Air fittings have to be connected to a steel tube that serves as a vacuum tank on a glass lifter. The tube's wall is too thin to hold them. Design the piece between wall and fitting.

- Tank side: a 4 mm steel wall with a 12 mm hole, in the middle of a flat 38 mm wide.
- Fitting side: a male G1/4 thread 8 mm long, with a hexagon of up to 22 mm across flats. Some fittings are vacuum switches that stand about 60 mm out and get knocked.
- Airtight at 80 kPa below atmosphere; the thread is sealed with compound.
- Fittings are changed in service, so the thread must survive repeated use.
- 240 a year, for damp surroundings.

A 4 mm wall would hold only three turns of G1/4, so the thread needs a body of its own. A short round boss, turned from S235 bar, welds airtight with one fillet all round.

Its diameter is 25 mm. That leaves 5.9 mm of steel round the thread, enough for a knocked switch, and 6.5 mm of flat on each side for the weld. The length of 14 mm takes the fitting's 8 mm with thread to spare, and the tap can run right through into the tank's hole.

The thread is cut after welding, because the heat would pull a finished one out of round. The outer edge has a 1 mm chamfer. The boss is plated together with the tube.

The part in FreeCAD (millimetres):

```python
"""Port boss."""

import FreeCAD as App
import Part
from FreeCAD import Vector

DOWN = Vector(0, 0, -1)
G14 = 13.16  # G1/4 pipe thread, ISO 228

port_boss_d, port_boss_l = 25, 14

piece = Part.makeCylinder(port_boss_d / 2, port_boss_l)
rim = [e for e in piece.Edges if e.CenterOfMass.z > port_boss_l - 0.1]
piece = piece.makeChamfer(1, rim)

hole = Part.makeCylinder(G14 / 2, port_boss_l + 3, Vector(0, 0, port_boss_l + 0.5), DOWN)

result = piece.cut(hole)
Part.show(result)
```
